Each roller of a mecanum wheel spins on a fixed shaft held between the wheel's two side plates. The shaft is wanted here, 3,200 a year.

Distances are from the roller's middle, alike at both ends:
- A needle bearing without inner ring, for a 10 mm shaft, sits from 36.5 to 50.5 mm. Its needles run on the shaft itself.
- A thrust washer with a 10.2 mm bore lies from 51 to 52.5 mm.
- An end cap with a 9.98 mm bore is pressed on from 52.7 mm; its inner shoulder is at 56 mm. The cap rests in the side plate, centred at 56.2 mm.
- An M6 × 20 screw comes through the plate and cap along the axis, its head seated at 64 mm.

The roller carries up to 711 N, at worst 51 mm from its middle. It turns at about 600 rpm.

Needles running straight on the shaft decide the material: C45, turned, then induction hardened where they run and ground to 10 mm h6. A soft shaft would soon be marked by them.

It is a plain cylinder 112 mm long, so that both ends meet the caps' shoulders at 56 mm. The 0.4 mm chamfers start the press fit. One diameter throughout lets it be ground in one pass, and bearings, washers and caps all go on from the ends.

Each M6 screw reaches 64 − 20 = 44 mm from the middle, so 12 mm of it lies in the shaft; the thread is 14 mm deep.

That thread hollows the shaft where it bends most. With the load near one end, that end carries 678 N, 12.7 mm from the needle bearing's centre: 8.6 N m. On a 10 mm section with a 6 mm hole this gives about 100 MPa, which C45 takes easily.

CAD program (CadQuery, mm):

```python
"""Roller shaft."""

import math
import cadquery as cq

SHAFT_D, SHAFT_L, SHAFT_THREAD, SHAFT_EDGE = 10, 112, 14, 0.4  # hardened and ground h6, the needles run on it
PITCH = {3: 0.5, 4: 0.7, 5: 0.8, 6: 1, 8: 1.25}


def tap_drill_depth(d, depth):
    return math.ceil(depth + 3 * PITCH[d])


def tapped(body, face, d, depth):
    body = body.faces(face).workplane().hole(d, depth)
    return body.faces(face).workplane().hole(d - PITCH[d], tap_drill_depth(d, depth))


part = (
    cq.Workplane("XY")
    .circle(SHAFT_D / 2)
    .extrude(SHAFT_L / 2, both=True)
    .edges("%CIRCLE and (>Z or <Z)")
    .chamfer(SHAFT_EDGE)
)
for end in (">Z", "<Z"):
    part = tapped(part, end, 6, SHAFT_THREAD)

result = part
```
